Needed: a ring that clamps a rubber boot to the end of a solenoid and finishes off its case. The case's end face is the datum.

- Case: 37 mm in diameter, with three M2 threads, 4.7 mm deep, evenly spaced on a 30.6 mm circle
- Boot: a rim 26 mm wide and 1.5 mm thick lies on the end face; above it a soft wall 24 mm in diameter rises to 9.5 mm, then narrows
- The rim must be squeezed enough to keep dust and splashes out
- A finger presses the boot's end in by almost 7 mm; the boot must stay in place, and nothing may stand in the finger's way
- The case runs at about 80 °C, indoors, with mineral oil about
- Taken off to change the boot
- 3,000 a year

Glass-filled nylon, PA6-GF30, stays stiff enough at 80 °C to keep the rim squeezed, and oil doesn't harm it. At 3,000 a year the ring is injection moulded, with the recess and screw wells formed in the tool.

A recess 26.4 mm wide and 1.25 mm deep presses the 1.5 mm rim by 0.25 mm, or 17%. The opening above it narrows to 24.2 mm, which leaves a ledge that overlaps the rim by about 0.8 mm all round. The ring is 7.5 mm high and steadies the boot's straight wall, so the boot folds in the free part above.

M2 x 8 screws seat 4 mm above the case and so engage 4 mm of thread. Their heads lie sunk in 3.5 mm wells, out of the finger's way.

A solid ring would be over 6 mm thick and would sink as it cooled. Three curved pockets from behind, between the screws, leave a 2 mm roof and walls of about the same order. Outside, opening, wells and pockets have 1° of draft. The 37.5 mm diameter just covers the case's edge.

CAD program (CadQuery, mm):

```python
"""End cap."""

from math import cos, radians, sin, tan
import cadquery as cq

DRAFT = 1
CAP_D, CAP_T, CAP_CIRCLE, CAP_WELL, CAP_HOLE = 37.5, 7.5, 30.6, (4.2, 3.5), 2.3
CAP_SCREWS = [(CAP_CIRCLE / 2 * cos(radians(a)), CAP_CIRCLE / 2 * sin(radians(a))) for a in (60, 180, 300)]
BOOT_D = 24
BOOT_RIM = (26, 1.5)
LEAN = tan(radians(DRAFT))

cap = cq.Workplane("XY").circle(CAP_D / 2).extrude(CAP_T, taper=DRAFT).faces(">Z").edges().fillet(0.6)
cap = cap.cut(cq.Workplane("XY").circle(BOOT_D / 2 + 0.1 + CAP_T * LEAN).extrude(CAP_T, taper=DRAFT))
# squeezes the boot's rim
cap = cap.cut(cq.Workplane("XY").circle(BOOT_RIM[0] / 2 + 0.2).extrude(BOOT_RIM[1] - 0.25))

wells = (
    cq.Workplane("XY", origin=(0, 0, CAP_T - CAP_WELL[1]))
    .pushPoints(CAP_SCREWS)
    .circle(CAP_WELL[0] / 2)
    .extrude(CAP_WELL[1], taper=-DRAFT)
)
holes = cq.Workplane("XY").pushPoints(CAP_SCREWS).circle(CAP_HOLE / 2).extrude(CAP_T)
cap = cap.cut(wells).cut(holes)

# cored out from behind between the screws
mid, depth = CAP_CIRCLE / 2 + 0.4, CAP_T - 2
low, high = 2.6 / 2, 2.6 / 2 - depth * LEAN  # half widths at the mouth and the floor
core = (
    cq.Workplane("XZ")
    .polyline([(mid - low, 0), (mid + low, 0), (mid + high, depth), (mid - high, depth)])
    .close()
    .revolve(84, (0, 0, 0), (0, 1, 0))
)
core_end = (
    cq.Workplane("XZ")
    .polyline([(mid, 0), (mid + low, 0), (mid + high, depth), (mid, depth)])
    .close()
    .revolve(180, (mid, 0, 0), (mid, 1, 0))
)
core = core.union(core_end.mirror("XZ")).union(core_end.rotate((0, 0, 0), (0, 0, 1), 84))
for start in (-42, 78, 198):
    cap = cap.cut(core.rotate((0, 0, 0), (0, 0, 1), start))

result = cap
```
